In a patrol robot's mast this piece joins a metal ring below to a camera ring above, whose shoulders must stand 185 mm apart, and hides the head's cables from rain. Each ring enters it with a spigot 118.6 mm in diameter and 15 long, carrying a 3 mm O-ring 4 mm from the shoulder in a groove 114.2 across its floor; each spigot also has a radial M3 thread 10 mm from the shoulder, 75 degrees round from the robot's left toward its rear, to fix the heading with a screw on a bonded sealing washer. Four M6 rods on a 96 mm circle inside pull the stack together with at least 2.4 kN in all, and someone may shove the head with 150 N, 461 mm above the lower shoulder; 150 a year.

The O-rings decide the bore. With 119 mm over a groove floor of 114.2, the 3 mm cord is squeezed to 2.4, a fifth, which seals without a hard push. A drawn aluminium tube of 125 × 3 has just that bore.

Strength asks little. The shove makes 69 N m, and over a section modulus of about 34,000 mm³ that is 2 MPa. The 3 mm wall is there for the ends: each gets a cone inside, 0.8 mm deep over 2 mm, that leads the O-ring in, and 2.2 mm of flat face remains for the rings' shoulders.

Both ends are faced on the lathe, to 185 mm and square, since the rods pull the mast as straight as these faces are. A 3.4 mm hole, 10 mm from each end, takes the heading screw. It lies inboard of the O-ring, so the cord never crosses a hole; the washer under the screw's head keeps rain out of the hole itself. Only the outside is powder coated; the bore stays bare for the seals.

The part in OpenSCAD (millimetres):

```openscad
// Mast tube.

$fn = 96;

eps = 0.01;
clear_3 = 3.4;
foot_top = 518;
joint_h = 9;
mast_d = 125;
mast_wall = 3;
ring_z = 712;
// the screws that set the mast's heading, from each tube's end
clock_angle = 75;
clock_in = 10;
tube_cone = 2;
lead_in = 0.8;

mast_long = ring_z - foot_top - joint_h;
mast_clocks = [clock_in, mast_long - clock_in];

// Corners of a mast tube's bore, going up; a cone at each end leads the O-ring in.
function tube_bore(d, wall, long) =
    let (r = d / 2 - wall)
    [[r + lead_in, 0], [r, tube_cone], [r, long - tube_cone], [r + lead_in, long]];

module clock_holes(r, heights, d, depth) {
    for (z = heights)
        rotate([0, 0, clock_angle])
            translate([r - depth, 0, z])
                rotate([0, 90, 0])
                    cylinder(d = d, h = depth + eps);
}

module mast_tube() {
    difference() {
        rotate_extrude($fn = 360)
            polygon(concat(
                tube_bore(mast_d, mast_wall, mast_long),
                [[mast_d / 2, mast_long], [mast_d / 2, 0]]
            ));
        clock_holes(mast_d / 2, mast_clocks, clear_3, mast_wall + 1);
    }
}

mast_tube();
```
